Background: the brake arm of a pipeline machine is a pair of parallel plates. One kind of pin serves both as its pivot and as its joint with the brake cylinder.

Requirements:
- Plates 10 mm thick, 101 mm apart, with 25 mm holes.
- At the pivot a block 100 mm wide with a 25 mm bore fills the gap and takes up to 15 kN.
- At the cylinder an eye 24 mm wide sits between the plates, its centre 38 mm from the middle of the gap. It pulls or pushes with up to 9.1 kN.
- The arm swings 9 degrees at each braking.
- The pin must go in from one side and come out again for service, without a press.
- Wet and dirty surroundings; 120 pins a year.

The cylinder's joint decides the strength. Its eye sits near one plate, which takes 7.7 kN at a lever of 17.5 mm to the plate's middle. That makes 134 N m, or 90 MPa in a 24.8 mm pin. C45 carries it without hardening.

The shank is 24.8 mm, so it slides into 25 mm holes by hand. A head 32 mm across and 5 mm thick stops it at one plate. At the other, a groove of 23.9 mm takes a standard 25 mm circlip. Over both plates the grip is 121 mm, and the groove leaves the circlip 0.6 mm of end play, so paint or dirt doesn't stop it from seating.

The shank runs 6 mm past the plate to back the groove. Everything is round, so the pin is turned in full from bar, and zinc plated against the wet.

The part in CadQuery (millimetres):

```python
"""Brake pin."""

import cadquery as cq

CLEVIS_D = 25
CLIP_GROOVE = 23.9
CLIP_T = 1.2
CLIP_PLAY = 0.6
BRAKE_BLOCK = (235, 50, 100)
BRAKE_PLATE_T = 10
BRAKE_GAP = BRAKE_BLOCK[2] + 1


def groove(r, floor, z, width):
    return cq.Workplane("XY", origin=(0, 0, z - width / 2)).circle(r).circle(floor).extrude(width)


BRAKE_GRIP = BRAKE_GAP + 2 * BRAKE_PLATE_T
grip = BRAKE_GRIP

r = CLEVIS_D / 2 - 0.1
head = cq.Workplane("XY").circle(16).extrude(5).faces(">Z").edges().chamfer(1)
shank = cq.Workplane("XY").circle(r).extrude(-grip - 6).faces("<Z").edges().chamfer(1)
pin = head.union(shank).cut(groove(r + 1, CLIP_GROOVE / 2, -grip - CLIP_PLAY - CLIP_T / 2, CLIP_T + 0.1))

result = pin
```
